- 100,000 a year, outdoors for decades.
- The pivot for a swinging latch on a sheet-steel cover; it must never seize the latch or come off from outside.
- Datum: the cover's outer face.
- Cover: 1.52 thick, hole 4.1.
- Latch: 1.9 thick, hole 5.8, lies on the outer face and turns freely by its own weight.
- Behind the cover only 1.8 mm is free before the next sheet.
- Load: up to 250 N along the axis when someone pulls at the locked cover.

If the rivet were simply closed on both sheets it would clamp the latch. I give it a shoulder, 5.5 across and 2.2 high, that stands on the cover. The latch then keeps 0.3 of play both along and across it, however hard the tail is set.

The tail is 4 across, for the 4.1 hole. It carries 250/12.6 = 20 MPa. Behind the cover it is upset to 6 across and 1.3 high, which leaves 0.5 to the sheet behind. From outside there is nothing to undo.

The head is 9.5 across, nearly 2 mm beyond the latch's hole all round. It is 1.2 thick with a low dome.

All of it is round and grows outward from one wire, so it is cold headed. Stainless 304 keeps the bearing free of rust.

The model, in OpenSCAD:

```openscad
// Rivet.

$fn = 96;
eps = 0.01;

T = 1.52;
LATCH_T = 1.9;
LATCH_PLAY = 0.3;
SHOULDER_D = 5.5;
TAIL_D = 4;
// across, high
RIVET_HEAD = [9.5, 1.2];
RIVET_DOME = [5.5, 1.2];
UPSET = [6, 1.3];
HEAD_R = 0.4;

function arc(centre, r, from, to, steps = 24) =
    [for (i = [0:steps])
        let (a = from + (to - from) * i / steps)
        centre + r * [cos(a), sin(a)]];

// Half section; the shoulder stands on z = 0.
module rivet_section(tail) {
    under = LATCH_T + LATCH_PLAY;
    top = under + RIVET_HEAD[1];
    brim = RIVET_DOME[0] / 2;
    dome_r = (brim * brim + RIVET_DOME[1] * RIVET_DOME[1]) / (2 * RIVET_DOME[1]);
    edge = RIVET_HEAD[0] / 2 - HEAD_R;

    polygon(concat(
        [
            [0, -tail],
            [TAIL_D / 2, -tail],
            [TAIL_D / 2, 0],
            [SHOULDER_D / 2, 0],
            [SHOULDER_D / 2, under]
        ],
        arc([edge, under + HEAD_R], HEAD_R, -90, 0),
        arc([edge, top - HEAD_R], HEAD_R, 0, 90),
        arc([0, top + RIVET_DOME[1] - dome_r], dome_r, acos(brim / dome_r), 90)
    ));
}

union() {
    // the tail runs into the upset end
    rotate_extrude()
        rivet_section(T + eps);
    translate([0, 0, -T - UPSET[1]])
        cylinder(d = UPSET[0], h = UPSET[1]);
}
```
